The carriage of a rodless cylinder is joined to its piston by an aluminium web that runs in a slot in the barrel. This part keeps metal off metal there and takes the side load.

- Slot: 7 mm wide, hard anodised, with straight walls from 42.5 to 44.4 mm above the barrel's underside.
- Web: 4.4 mm thick and 96 mm long. Two 3 mm holes go right through it, 30 mm either side of its middle and 43.3 mm above the underside.
- One part sits on each face of the web, and both use the same two holes.
- The table's underside is at 45.6 mm, and a 0.5 mm fillet joins it to the web.
- Side load up to 550 N, standing; sliding at up to 0.8 m/s on grease.
- Total side play wanted: about 0.3 mm.
- -25 to 60 °C; 6,000 a year.

Between web and slot there are 1.3 mm a side. Taking off 0.15 mm of play leaves a strip 1.15 mm thick. Acetal slides well on anodised aluminium, and moulding gives the thickness and the pegs together.

The strip is 90 mm long and 3.6 mm high, so it covers the slot's straight wall completely. About 89 x 1.9 mm of it bears: 550 / 169 = 3.3 MPa, which is light for acetal.

Two hollow pegs hold it in the 3 mm holes. They are 2 mm long, so pegs from both faces fit end to end in 4.4 mm. One peg, 3.1 mm across, is pressed in and takes the drag; the other, a plain round one 2.4 mm across, gives the strip room to grow along the web with heat. Acetal moves about 0.087 mm per metre and kelvin more than aluminium, so over the 60 mm between the pegs, fitted at 20 °C, it needs 0.21 mm at 60 °C and 0.23 mm at -25 °C. The loose peg has 0.3 mm of room all round. A pressed peg with flats would give none, however deep they are: above and below them it is still 3.1 mm across, and its corners jam in the round 3 mm hole as soon as it is pushed along the web. The pressed peg holds the strip alone until the slot shuts it in, and the loose one keeps it from turning. The far end can rise or sink by 0.3 x 75 / 60 = 0.38 mm, which still keeps it over the whole straight wall. At the most, its back edge climbs the fillet under the table and stands 0.17 mm off the web; that fits in the 0.3 mm of total play, and side load slides it down again. The ends are chamfered 0.5 mm on the running face so that they ride up on the grease.

The part in FreeCAD (millimetres):

```python
"""Slot strip, lying on its running face (z = 0) with its pegs up.

x runs along the web from its middle; y is the height, from the web's holes, 43.3 mm above the barrel's underside.
"""

import FreeCAD as App
import Part
from FreeCAD import Vector

LEAD_IN, EDGE = 0.5, 0.3  # chamfers
SLOT_W = 7
INNER_HOLE_X = 30
WEB_T = 4.4
PEG_PRESS, PEG_ROOM = 0.1, 0.3  # one peg is pressed in, the other has room all round to move with heat
SLOT_STRIP_L = 90
SLOT_STRIP_W = 3.6
SLOT_PLAY = 0.15
SLOT_STRIP_T = (SLOT_W - WEB_T) / 2 - SLOT_PLAY
WEB_HOLE_D, SLOT_PEG_BORE, SLOT_PEG_L = 3, 1.3, 2
length = SLOT_STRIP_L
width = SLOT_STRIP_W
thickness = SLOT_STRIP_T
hole_d = WEB_HOLE_D
peg_bore = SLOT_PEG_BORE
peg_l = SLOT_PEG_L

peg_r = (hole_d + PEG_PRESS) / 2
loose_peg_r = hole_d / 2 - PEG_ROOM
strip = Part.makeBox(length, width, thickness, Vector(-length / 2, -width / 2, 0))
end_edges = [
    e for e in strip.Edges
    if e.CenterOfMass.z < 0.01 and abs(e.CenterOfMass.x) > length / 2 - 0.01
]
strip = strip.makeChamfer(LEAD_IN, end_edges)  # rides up on the grease

pegs = []
for x, r in ((-INNER_HOLE_X, peg_r), (INNER_HOLE_X, loose_peg_r)):
    base = Vector(x, 0, thickness)
    peg = Part.makeCylinder(r, peg_l, base)
    top_edges = [e for e in peg.Edges if e.CenterOfMass.z > thickness + peg_l - 0.01]
    peg = peg.makeChamfer(EDGE, top_edges)  # the outer edges of both pegs
    pegs.append(peg.cut(Part.makeCylinder(peg_bore / 2, peg_l, base)))

result = strip.multiFuse(pegs).removeSplitter()
Part.show(result)
```
